Before a surgical tool is washed, the electrical plug on its cord has to be closed off. This part does that, and hangs on the cord by a coated wire, 0.7 mm thick, looped round it.

Distances run from the front face of a 22 mm flange behind the plug:
- external thread, 2 mm pitch, 18.8 mm over the crests and 16.8 mm at the root, ending at 8 mm;
- an O-ring, 16.5 x 1.5 mm, on a 16.7 mm root, right against the flange;
- the plug, up to 16 mm in diameter, ending at 52.5 mm.

Wet gloved fingers must be able to tighten and loosen it. It goes through washing agents and steam at 134 °C, and gets dropped. 2,000 a year are needed.

A turned aluminium cup does the job. Alloy 6061 is light on the cord, and black anodising protects it in the wash. At 2,000 a year turning from bar needs no tooling of its own.

The mouth is a seat, 19.2 mm in diameter and 3 mm deep. It squeezes the O-ring by 17%. But the ring stands 19.7 mm across before it enters, so a sharp edge on the turning cap would shave it and in time let water in. The mouth therefore has a lead-in 0.3 mm deep all round, at 30° to the axis. That opens it to 19.8 mm and ends 0.5 mm in, short of the ring's middle at 0.75 mm. Behind it is the room for the 19 x 2 thread, to 11 mm depth, which leaves play over the 18.8 mm crests once both parts are anodised.

The bore goes on at 17 mm to a depth of 54 mm, so the plug has 0.5 mm all round and 1.5 mm at its end.

The grip is 22.2 mm in diameter over 31 mm, with eight flutes 0.7 mm deep for wet gloves. They leave 0.9 mm over the thread's room. Beyond the grip the body steps down to 19.6 mm, with a 1.3 mm wall. A groove 4 mm wide near the closed end, where the metal is solid, holds the wire's loop.

The model, in CadQuery:

```python
"""Cap."""

from math import cos, radians, sin
import cadquery as cq

CAP_THREAD = (19, 2)
CAP_D, CAP_GRIP_L, CAP_TOP_D, CAP_L = 22.2, 31, 19.6, 65
CAP_GROOVE, CAP_EDGE = (58.5, 4, 15), 0.5
CAP_SEAT, CAP_SEAT_L, CAP_TAPPED, CAP_BORE, CAP_DEPTH = 19.2, 3, 11, 17, 54
CAP_LEAD_IN = 0.3  # at 30 degrees to the axis, where the O-ring enters
FLUTES, FLUTE_D, FLUTE_DEPTH, FLUTE_FROM, FLUTE_TO = 8, 9.525, 0.7, 5, 24

CAP_NECK = [(CAP_GROOVE[0] - CAP_EDGE, CAP_TOP_D / 2), (CAP_GROOVE[0], CAP_TOP_D / 2 - CAP_EDGE),
            (CAP_GROOVE[0], CAP_GROOVE[2] / 2), (sum(CAP_GROOVE[:2]), CAP_GROOVE[2] / 2),
            (sum(CAP_GROOVE[:2]), CAP_TOP_D / 2 - CAP_EDGE), (sum(CAP_GROOVE[:2]) + CAP_EDGE, CAP_TOP_D / 2)]
CAP_OUT = [(0, CAP_D / 2 - CAP_EDGE), (CAP_EDGE, CAP_D / 2), (CAP_GRIP_L - 0.8, CAP_D / 2), (CAP_GRIP_L, CAP_TOP_D / 2), *CAP_NECK,
           (CAP_L - 0.6, CAP_TOP_D / 2), (CAP_L, CAP_TOP_D / 2 - 0.6)]
FLUTE_R = CAP_D / 2 - FLUTE_DEPTH + FLUTE_D / 2
FLUTE_ANGLES = [(k + 0.5) * 360 / FLUTES for k in range(FLUTES)]

r = FLUTE_D / 2
dx, dy = r * cos(radians(45)), r * sin(radians(45))
flute = (
    cq.Workplane("XY")
    .moveTo(FLUTE_FROM - r, FLUTE_R)
    .threePointArc((FLUTE_FROM - dx, FLUTE_R + dy), (FLUTE_FROM, FLUTE_R + r))
    .lineTo(FLUTE_TO, FLUTE_R + r)
    .threePointArc((FLUTE_TO + dx, FLUTE_R + dy), (FLUTE_TO + r, FLUTE_R))
    .close()
    .revolve(360, (0, FLUTE_R, 0), (1, FLUTE_R, 0))
)

cap = (
    cq.Workplane("XY")
    .polyline([(0, 0), *CAP_OUT, (CAP_L, 0)])
    .close()
    .revolve(360, (0, 0, 0), (1, 0, 0))
)
for d, depth in ((CAP_SEAT, CAP_SEAT_L), (CAP_THREAD[0], CAP_TAPPED), (CAP_BORE, CAP_DEPTH)):
    cap = cap.cut(cq.Workplane("YZ").circle(d / 2).extrude(depth))
mouth = CAP_SEAT / 2 + CAP_LEAD_IN
cap = cap.cut(  # the lead-in, as a cone whose tip lies in the bore
    cq.Workplane("XY")
    .polyline([(0, 0), (0, mouth), (mouth * cos(radians(30)) / sin(radians(30)), 0)])
    .close()
    .revolve(360, (0, 0, 0), (1, 0, 0))
)
for angle in FLUTE_ANGLES:
    cap = cap.cut(flute.rotate((0, 0, 0), (1, 0, 0), angle))

result = cap
```
